- This gear is the middle step of a toy rover's three-stage reduction, one for each motor.
- It turns on a fixed steel pin, 2.0 across. Distances below run along that pin from the inner wall it thrusts against; the outer wall is at 6.1 mm.
- Driver: acetal pinion, 11 teeth, module 0.5, 20°, shifted +0.3, from -0.2 to 2.2 mm.
- Driven gear: acetal, 34 teeth, same module, shifted -0.3, from 2.8 to 5.7 mm.
- Both neighbours share one axis, 11.25 mm from the pin.
- Speed about 785 rpm. At motor stall the driven gear's teeth take 9.9 N.
- Silicone grease, closed housing.
- 200,000 a year.

The centre distance settles the teeth. At module 0.5 and 11.25 mm a pair has 45 teeth, so this gear needs a 34-tooth wheel for the driver and an 11-tooth pinion for the driven gear. Their shifts mirror the neighbours'.

Both neighbours are acetal, so this one is nylon, moulded in one piece. The wheel is 1.8 mm wide and lies wholly within the driver's face. The pinion is 3.6 long and covers all 2.9 mm of the driven gear. There a stall gives 9.9 / (2.9 x 0.5 x 0.28) = 24 MPa.

The bore is 2.1, which leaves 0.1 on the pin. A collar 3.8 across stands 0.3 proud at each end, so the gear thrusts on a small radius and its teeth stay off the walls. The overall 6.0 mm leaves at least 0.1 of end play.

The mould parts at the back of the wheel, which keeps flash off the flanks. The gate sits there too, below the collar.

CAD program (CadQuery, mm):

```python
"""Second cluster gear."""

import math
import cadquery as cq

FINE_MODULE, FINE_PINION, FINE_WHEEL, FINE_SHIFT = 0.5, 11, 34, 0.3
SECOND_YS = (17.7, 18, 19.8, 23.4, 23.7)
THRUST_D = 3.8
GEAR_BORE = 2.1


def polar(length, angle):
    return length * math.cos(math.radians(angle)), length * math.sin(math.radians(angle))


def gear_outline(z, module, teeth, backlash, shift=0):
    """Involute teeth of 20 degrees, each flank one arc, with a tooth on +x."""
    pitch, angle = module * teeth / 2, math.radians(20)
    base, tip = pitch * math.cos(angle), pitch + module * (1 + shift)
    root = pitch - module * (1.25 - shift)
    thick = module * (math.pi / 2 + 2 * shift * math.tan(angle)) - backlash / 2

    def involute(r):
        a = math.acos(base / r)
        return math.tan(a) - a

    def at(r, side, k):
        half = thick / (2 * pitch) + involute(pitch) - involute(max(r, base))
        return polar(r, 360 * k / teeth + side * math.degrees(half))

    middle = (base + tip) / 2
    sketch = cq.Workplane("XY", origin=(0, 0, z)).moveTo(*at(root, -1, 0))
    for k in range(teeth):
        if k > 0:
            sketch = sketch.lineTo(*at(root, -1, k))
        sketch = (
            sketch.lineTo(*at(base, -1, k))
            .threePointArc(at(middle, -1, k), at(tip, -1, k))
            .lineTo(*at(tip, 1, k))
            .threePointArc(at(middle, 1, k), at(base, 1, k))
            .lineTo(*at(root, 1, k))
        )
    return sketch.close()


def fine_teeth(z, teeth):
    return gear_outline(z, FINE_MODULE, teeth, 0.1, FINE_SHIFT if teeth == FINE_PINION else -FINE_SHIFT)


ys = SECOND_YS

_, back, step, front, end = (y - ys[0] for y in ys)
wheel = fine_teeth(back, FINE_WHEEL).extrude(step - back)
pinion = fine_teeth(step, FINE_PINION).extrude(front - step)

result = (
    cq.Workplane("XY")
    .circle(THRUST_D / 2)
    .extrude(end)
    .union(wheel)
    .union(pinion)
    .cut(cq.Workplane("XY").circle(GEAR_BORE / 2).extrude(end))
)
```
